By hand, this nut locks a ball joint behind a phone clamp. Datum: centre of the 17 mm ball, z toward the arm, in mm. The clamp carries a ring of six sprung fingers, 21 across, with an outside right-hand thread: pitch 2, 23 across its crests, 30 degree flanks, from z -7.9 to -0.9. Beyond z 0 the fingers taper inward at 20 degrees to the axis and end at z 3.9. Push them inward there, and do not touch the ball, or turning the phone will undo the nut. The clamp's back is at z -9.7; the arm comes no nearer than z 10.5, apart from a boss 12 across at z 9.1. The clamp tilts up to 20 degrees on the ball, and the nut with it. The nut goes on over the stem's free end before the arm is fixed to it, and must come off again over the ball. A hand gives about 0.5 N·m, which becomes roughly 80 N along the axis. We need 50,000 a year.

A full inside thread would need an unscrewing core. Three lugs of thread, 80 degrees each, do the same work, and blades of the mould reach their flanks through windows in the nut's end. The lugs are about 1.5 mm thick at the root and 49 mm long in all, so 80 N shears them at 1.1 MPa. PC-ABS is tough enough for that and for being dropped.

Inside, a 20 degree cone starts at z 2.3 and bears on the finger tips. It ends in a mouth of 17.4 mm, so the nut comes off over the 17 mm ball once the clamp is away. On the locked joint the cone stays more than 1 mm off the ball.

The body is 26.8 mm across and runs from z -9 to 5.3, which leaves 0.7 mm to the clamp's back and lets the nut back off two turns, 4 mm, before it nears the arm, as long as the clamp stands square to the stem. At 20 degrees of tilt the nut's mouth meets the arm's boss after about 1.5 mm, or 0.7 turn, so straighten the clamp before backing the nut off further. Twelve ribs outside give fingertips a hold.

CAD program (CadQuery, mm):

```python
"""Ball nut. Origin: the ball's centre. Its cone closes the collet's fingers; it touches nothing but the collet, so it goes round with the clamp and is not unscrewed."""

import math
import cadquery as cq

DRAFT = 0.6  # least draft of moulded faces
CUP_D = 21
CONE_ANGLE, NUT_CONE_Z = 20, 2.3  # the nut's cone bears on the fingers' tips, and clears the ball
CUP_PITCH = 2
CUP_THREAD_Z = -7.9
TOOTH_H, TOOTH_TIP, TOOTH_FLANK, TOOTH_PLAY = 1, 0.4, 30, 0.15
NUT_D, NUT_Z, NUT_MOUTH = 26.8, (-9, 5.3), 17.4
NUT_LUGS, NUT_LUG_SPAN = (180, 300, 420), 80  # degrees along the thread; all three stay wholly in it for two turns of loosening


def tan(degrees):
    return math.tan(math.radians(degrees))


def polar(radius, angle):
    return radius * math.cos(math.radians(angle)), radius * math.sin(math.radians(angle))


def thread_stretch(tip_r, root_r, z, start, span):
    """A stretch of the cup's right-hand thread or the nut's; z is its height where the cup's thread starts."""
    half_root = TOOTH_TIP / 2 + abs(root_r - tip_r) * tan(TOOTH_FLANK)
    z += CUP_PITCH * start / 360
    path = cq.Wire.makeHelix(CUP_PITCH, CUP_PITCH * span / 360, tip_r, cq.Vector(0, 0, z))
    return (
        cq.Workplane("XZ")
        .polyline([(root_r, z - half_root), (tip_r, z - TOOTH_TIP / 2), (tip_r, z + TOOTH_TIP / 2), (root_r, z + half_root)])
        .close()
        .sweep(path, isFrenet=True)
        .rotate((0, 0, 0), (0, 0, 1), 90 + start)
    )


LUG_Z = CUP_THREAD_Z - TOOTH_TIP - (TOOTH_H - TOOTH_PLAY) * tan(TOOTH_FLANK) - 0.01  # the lugs bear under the cup's thread
NUT_THROAT_Z = (CUP_D - NUT_MOUTH) / 2 / tan(CONE_ANGLE)


def cone_r(z):
    """The outside of the collet's fingers, beyond the ball's equator."""
    return CUP_D / 2 - z * tan(CONE_ANGLE)


def window_outline(z, middle, margin):
    """The sharp-cornered outline of a lug's window at height z, widened by margin on every side."""
    outer = CUP_D / 2 + TOOTH_H + TOOTH_PLAY + 0.1 + margin
    inner = CUP_D / 2 + 0.05 - margin
    centre, half = 90 + middle, NUT_LUG_SPAN / 2 + 1
    outer_half = half + math.degrees(math.asin(margin / outer))
    inner_half = half + math.degrees(math.asin(margin / inner))
    return (
        cq.Workplane("XY", origin=(0, 0, z))
        .moveTo(*polar(outer, centre - outer_half))
        .threePointArc(polar(outer, centre), polar(outer, centre + outer_half))
        .lineTo(*polar(inner, centre + inner_half))
        .threePointArc(polar(inner, centre), polar(inner, centre - inner_half))
        .close()
        .val()
    )


def nut_window(start):
    """The window over a lug, through which the mould forms its flank."""
    middle = start + NUT_LUG_SPAN / 2
    z = LUG_Z + CUP_PITCH * middle / 360
    widening = (NUT_Z[1] - z) * tan(DRAFT)
    return cq.Solid.makeLoft([window_outline(z, middle, 0), window_outline(NUT_Z[1], middle, widening)])


rim, end = NUT_Z
wide = CUP_D / 2 + TOOTH_H + TOOTH_PLAY
nut = (
    cq.Workplane("XZ")
    .polyline([(wide + 0.3, rim), (NUT_D / 2, rim), (NUT_D / 2 - 0.15, end), (NUT_MOUTH / 2 + 0.3, end), (NUT_MOUTH / 2, NUT_THROAT_Z),
               (cone_r(NUT_CONE_Z), NUT_CONE_Z), (wide, NUT_CONE_Z), (wide + 0.11, rim + 0.2)])
    .close()
    .revolve(360, (0, 0, 0), (0, 1, 0))
    .faces(">Z")
    .edges(cq.selectors.RadiusNthSelector(-1))
    .fillet(1.5)
)

# finger ribs
ribs = (
    cq.Workplane("XY", origin=(0, 0, rim))
    .polarArray(NUT_D / 2 - 0.4, 0, 360, 12)
    .circle(2.2 / 2)
    .extrude(NUT_CONE_Z - rim, taper=1)
)
nut = nut.union(ribs)

for start in NUT_LUGS:  # two thirds of a turn of thread in three lugs, so that it needs no unscrewing core
    nut = nut.cut(cq.Workplane(obj=nut_window(start)))
    nut = nut.union(thread_stretch(CUP_D / 2 + TOOTH_PLAY, wide + 0.2, LUG_Z, start, NUT_LUG_SPAN))

result = nut
```
